- Needed: 960,000 a year, two to each RJ45 jack, for pins 3 and 6.
- Job: carry signal and up to 0.75 A from a plug's blade to the board. The current has to leave the blade rearward, because the neighbouring pins' current leaves forward and the two must not couple.
- Datum: jack's face and board's top, in the pin's own plane; y rearward, z up.
- Plug: comes in from the front above z 4.4, stops at y 8.7.
- Board: 1.6 mm thick, 0.9 mm hole at y 11.5.
- Housing: floor at z 0.8; a cross bar at y 11 to 12 with its underside at about z 5.25; a groove 0.77 mm wide at y 1.3 to 1.8; a 0.44 mm notch to grip the tail until soldering; open at the rear, where the shield closes it at y 16.
- Force: at least 1 N on the smallest plug, without lasting set on the largest.

Since the current must go rearward, the spring's bend goes to the back, at y 14.2. From there the arm runs forward under the cross bar, rising at 13 degrees, and clears the bar by about 0.1 mm.

An arm that only rose towards the front would meet the incoming plug with its end. So it peaks at y 6.9, about 6 mm above the board, and falls away again at 22 degrees. The blade rides up that front ramp and rests near the crest. The tip ends at y 1.45 inside its groove, which keeps it in line.

The metal is phosphor bronze, 0.45 mm thick, 0.5 mm wide and 0.7 mm at the bend, cut and formed in a progressive die and gold plated. The tail is 0.06 mm wider than its notch, enough to hold until soldering. I estimate 1.05 N on the smallest plug; samples must confirm it.

The part in OpenSCAD (millimetres):

```openscad
// Reverse contact.

$fn = 96;

TAIL_L = 3;
CONTACT_W = 0.5;
CONTACT_T = 0.45;
CONTACT_R = 0.9;
NOSE_W = 0.7;
CREST_Y = 6.9;
CREST_Z = 5.85;
REVERSE_FALL = 13;
REVERSE_RAMP = 22;
REVERSE_LEG_Z = 1.05;
REVERSE_NOSE_Y = 14.2;
REVERSE_TIP_Y = 1.45;
REVERSE_YS = [12.7, 11];
REVERSE_TAIL = 11.5;

// Height of the middle of a reverse contact, on either side of its crest.
function reverse_z(y) =
    CREST_Z - abs(y - CREST_Y) * tan(y > CREST_Y ? REVERSE_FALL : REVERSE_RAMP);

// Mid-lines as [y, z] points; the contact runs through the whole nose.
nose = [
    [REVERSE_YS[0], REVERSE_LEG_Z],
    [REVERSE_NOSE_Y, REVERSE_LEG_Z],
    [REVERSE_NOSE_Y, reverse_z(REVERSE_NOSE_Y)],
    [REVERSE_YS[1], reverse_z(REVERSE_YS[1])]
];
line = concat(
    [[REVERSE_TAIL, -TAIL_L], [REVERSE_TAIL, REVERSE_LEG_Z]],
    nose,
    [[CREST_Y, CREST_Z], [REVERSE_TIP_Y, reverse_z(REVERSE_TIP_Y)]]
);

function heading(a, b) = atan2(b.y - a.y, b.x - a.x);
function left(angle) = [-sin(angle), cos(angle)];

// Points at distance d to the left of the mid-line, round its bend at p.
function bend(a, p, b, d, r) =
    let (
        h = heading(a, p),
        change = heading(p, b) - h,
        turn = atan2(sin(change), cos(change)),
        side = sign(turn),
        centre = p - r * tan(abs(turn) / 2) * [cos(h), sin(h)] + side * r * left(h),
        steps = ceil($fn * abs(turn) / 360)
    )
    abs(turn) < 0.001
        ? [p + d * left(h)]
        : [for (i = [0 : steps]) centre + (d - side * r) * left(h + turn * i / steps)];

// One edge of the strip, at distance d to the left of its mid-line.
function edge(points, d, r) =
    let (last = len(points) - 1)
    concat(
        [points[0] + d * left(heading(points[0], points[1]))],
        [for (i = [1 : last - 1])
            each bend(points[i - 1], points[i], points[i + 1], d, r)],
        [points[last] + d * left(heading(points[last - 1], points[last]))]
    );

function reversed(points) = [for (i = [len(points) - 1 : -1 : 0]) points[i]];

// Strip w wide and t thick along its mid-line, with inside radius r at the bends.
module bent(points, w, t, r) {
    rotate([90, 0, 90])
        linear_extrude(height = w, center = true)
            polygon(concat(
                edge(points, t / 2, r + t / 2),
                reversed(edge(points, -t / 2, r + t / 2))
            ));
}

// A hairpin spring, wider round its nose.
module make_contact(line, nose) {
    union() {
        bent(line, CONTACT_W, CONTACT_T, CONTACT_R);
        bent(nose, NOSE_W, CONTACT_T, CONTACT_R);
    }
}

make_contact(line, nose);
```
